- Moves a track's front axle along its slot to tension the belt, then helps to clamp it there.
- Datum: the axle's line where it meets the inner face of the hull's side plate.
- The axle's end lies in the slot, 1 mm short of this face, with an M10 thread in it. An M10 × 40 screw comes through this part into that thread.
- An M6 tension screw runs along the robot, 13 mm above the axle and 13 mm in from the plate. It pulls this part forward.
- Room at the middle setting, with travel already taken off: 20 mm ahead of the axle and 15 mm behind it.
- Belt load on the axle: up to 1.6 kN rearward.
- Damp, dirty space; adjusted a few times a year.
- 80 a year, for both sides of the robot.

Two screws cross here at right angles, so a block is the natural form. It is sawn from 6061 flat bar, 40 × 25 mm, then drilled, tapped and given one milled groove.

The size is 25 × 22 × 40 mm. Being 25 mm thick, it puts the tension screw almost in the middle of the metal, and the M10 × 40 screw still enters the axle by 14 mm. Along the robot it is 22 mm long, 11 mm to each side of the axle, which fits the room at both ends of travel.

The M10 screw has an 11 mm clearance hole. The M6 thread runs right through, so up to 22 mm of it can engage, and it works from either end when the block is turned round for the other side. About 4.5 mm of metal stays between the holes. Before clamping, the belt's 1.6 kN pulls on the M6 screw with 1,600 / 20 = 80 N/mm².

But this screw pulls 13 mm above the axle, and a plain block is free to turn about the M10 screw. The moment, up to 1,600 × 13 = 20,800 N mm, then bends the M6 screw with about 20,800 / 12.7 = 1,640 N/mm², while stainless steel A4-70 yields at 450 N/mm². So a groove runs along the block's outer face and slides on two guide pins in the side plate. They stand 14 mm apart and take about 20,800 / 14 = 1,490 N each. The groove is 8.1 mm wide for 8 mm pins, so the block can turn by only 0.1 / 14 rad, or 0.4°, and the M6 screw's clearance holes let it follow. The groove is 6.5 mm deep, which leaves 3.5 mm of metal beside the M6 thread.

The side plate's designer is asked for the pins: two 8 × 20 mm dowel pins, pressed into reamed holes 17 mm above the axle's line, 5 mm ahead of the axle's foremost place in the slot and 9 mm behind it. They stand 6 mm out of the plate's inner face. Both lie in the groove whenever the belt is tight. When the block slides back to slacken the belt, it leaves the front pin, and the groove's flared ends find it again.

CAD program (build123d, mm):

```python
"""Tension block, as on the left: x points out to the side plate, -y forward, z up. It lies about x = 0, with the brief's datum at (12.5, 0, 79), and is turned round for the right side."""

import math
from collections import namedtuple
from build123d import *

AXLE_Z = 79
TENSION_X = 130
TENSION_Z = 92
HULL_X, SKIN, SIDE_T = 160, 2, 15
SIDE_X = HULL_X - SKIN
TUB_X = SIDE_X - SIDE_T
CLEARANCE = {3: 3.4, 4: 4.5, 5: 5.5, 6: 6.6, 8: 9, 10: 11}
LEFT = (1, 0, 0)
FORE = (0, -1, 0)
ON = (Align.CENTER, Align.CENTER, Align.MIN)
Via = namedtuple("Via", "u v")  # a point that an arc passes through


def outline(points, plane=Plane.XY):
    """A face through corners (u, v); a third number rounds the corner, or chamfers it if negative."""
    run = []
    for k, p in enumerate(points):
        here = Vector(*p[:2])
        if len(p) == 2:
            run.append((here, isinstance(p, Via)))
            continue
        a, b = ((Vector(*q[:2]) - here).normalized() for q in (points[k - 1], points[(k + 1) % len(points)]))
        half = math.radians(a.get_angle(b)) / 2
        back = -p[2] if p[2] < 0 else p[2] / math.tan(half)
        crown = [(here + (a + b).normalized() * (p[2] / math.sin(half) - p[2]), True)] if p[2] > 0 else []
        run += [(here + a * back, False), *crown, (here + b * back, False)]
    edges = []
    for (a, on_arc), (b, via), (c, _) in zip(run, run[1:] + run[:1], run[2:] + run[:2]):
        if not on_arc and (b - a).length > 1e-6:
            edges.append(Edge.make_three_point_arc(a, b, c) if via else Edge.make_line(a, b))
    face = Face(Wire(edges))
    return plane * (face if face.normal_at().Z > 0 else -face)


def section(points):
    """Half the section of a turned piece, as (radius, height)."""
    return outline(points, Plane.XZ)


def at(point, way, x_dir=None):
    """A place on a face: z points out of the metal."""
    return Location(Plane(point, x_dir=x_dir, z_dir=way))


def cut(places, profile):
    tool = Solid.revolve(section(profile), 360, Axis.Z)
    add([place * tool for place in places], mode=Mode.SUBTRACT)


def drill(places, d, depth, above=1):
    cut(places, [(0, above), (d / 2, above), (d / 2, -depth), (0, -depth)])


BLOCK_T, BLOCK_L, BLOCK_Z0, BLOCK_TOP = 25, 22, 65, 105  # tension block
PIN_GROOVE = (96, 8.1, 6.5, 1)  # for the side plate's two guide pins: height of its middle, width, depth and flare at the ends

with BuildPart() as block:
    with Locations((0, 0, BLOCK_Z0)):
        Box(BLOCK_T, BLOCK_L, BLOCK_TOP - BLOCK_Z0, align=ON)
    drill([at((BLOCK_T / 2, 0, AXLE_Z), LEFT)], CLEARANCE[10], BLOCK_T)
    drill([at((TENSION_X - TUB_X + BLOCK_T / 2, -BLOCK_L / 2, TENSION_Z), FORE)], 6, BLOCK_L)
    z, wide, depth, flare = PIN_GROOVE  # it keeps the block from turning about the M10 screw
    edge = [(-BLOCK_L / 2, wide / 2 + flare), (flare - BLOCK_L / 2, wide / 2), (BLOCK_L / 2 - flare, wide / 2), (BLOCK_L / 2, wide / 2 + flare)]
    extrude(outline([(y, z + v) for y, v in edge] + [(y, z - v) for y, v in edge[::-1]], Plane.YZ.offset(BLOCK_T / 2)), -depth, mode=Mode.SUBTRACT)

result = block.part
```
